- Lower jaw of the clamp that holds a motor's power cable. The cable's outlet, screwed down over it, is the upper jaw.
- Datum: a blind hole in the housing's flat side, 2.5 mm across and 1.8 mm deep; x runs outward along the cable.
- Cable: 6 mm rubber jacket, axis 5.4 mm above the flat.
- Upper jaw: 5.7 mm bore with two ribs of 5.0 mm bore, at x = ±0.8.
- The outlet leaves a slot 8.8 mm wide, up to x = 1.7. Between x = -2.0 and 0.1 the slot widens to 15.4 mm.
- A rubber seal ends at x = -1.8.
- Load: 50 N pull on the cable, with no movement at the seal.
- Mains voltage in the cable; warm housing.
- 20,000 a year.

The cable has to be laid in from above with its plug already on, so the clamp is split at the cable's axis and this half stands loose on the housing. It is moulded in glass-filled nylon of V0 grade, because it touches a mains cable.

The trough has a 5.7 mm bore and two ribs of 5.0 mm, opposite those of the upper jaw. They bite 0.5 mm into the jacket all round, where a smooth bore would let it creep.

Two things take the pull. A 2.4 mm peg, 1.6 mm long, sits in the housing; 50 N on its 4.5 mm² is 11 MPa. Tongues, 13.4 mm across, catch in the outlet's wider slot. The saddle is 5.3 mm high, 0.1 mm below the cable's axis, so the jaws close on the cable and not on each other.

The model, in OpenSCAD:

```openscad
/* Cable saddle. The lower jaw of the power cable's clamp. It stands on the housing; its peg and tongues take the cable's pull.
Here x counts from the outlet's screws: the peg, and the datum hole under it, are at x = 9.7. The housing's flat is z = 0. */

$fn = 96;
eps = 0.01;

draft = 1;  // outsides of castings and mouldings
m3_drill = 2.5;
gasket_set = 0.8;
power_top = 11.4;
power_cable_h = 4.6;
// two hard ribs bite 0.5 into the jacket all round
clamp_from = 8;
clamp_bore = 5.7;
clamp_rib_bore = 5;
clamp_play = 0.1;
saddle_w = 8.6;
tongue_w = 13.4;
tongue_end = 9.8;
saddle_peg_l = 1.6;

saddle_at = (clamp_from + power_top) / 2;
start = clamp_from + clamp_play;
end = tongue_end - clamp_play;
axis = gasket_set + power_cable_h;
height = axis - clamp_play;
corner_r = 0.3;
peg_r = (m3_drill - clamp_play) / 2;
peg_chamfer = 0.3;

// A block from x0 to x1, w wide, with round corners; its sides lean inward by draft
module drafted_block(x0, x1, w) {
    hull()
        for (x = [x0 + corner_r, x1 - corner_r], y = [-1, 1] * (w / 2 - corner_r))
            translate([x, y, 0])
                cylinder(h = height, r1 = corner_r, r2 = corner_r - height * tan(draft));
}

// The ribbed bore between outlet and saddle, about the cable's axis at height z
module cable_grip(z) {
    bore = clamp_bore / 2;
    rib = clamp_rib_bore / 2;
    ribs = [
        for (x = [saddle_at - 0.8, saddle_at + 0.8])
            each [[bore, x - 0.55], [rib, x - 0.25], [rib, x + 0.25], [bore, x + 0.55]]
    ];
    translate([0, 0, z])
        rotate([0, 90, 0])
            rotate_extrude()
                polygon(concat(
                    [[0, clamp_from - 1], [bore, clamp_from - 1]],
                    ribs,
                    [[bore, power_top + 1], [0, power_top + 1]]
                ));
}

module peg() {
    hull() {
        translate([0, 0, -saddle_peg_l])
            cylinder(h = saddle_peg_l + eps, r = peg_r - peg_chamfer);
        translate([0, 0, -saddle_peg_l + peg_chamfer])
            cylinder(h = saddle_peg_l - peg_chamfer + eps, r = peg_r);
    }
}

union() {
    difference() {
        union() {
            drafted_block(start + corner_r, power_top, saddle_w);
            drafted_block(start, end, tongue_w);  // tongues
        }
        cable_grip(axis);
    }
    translate([saddle_at, 0, 0])
        peg();
}
```
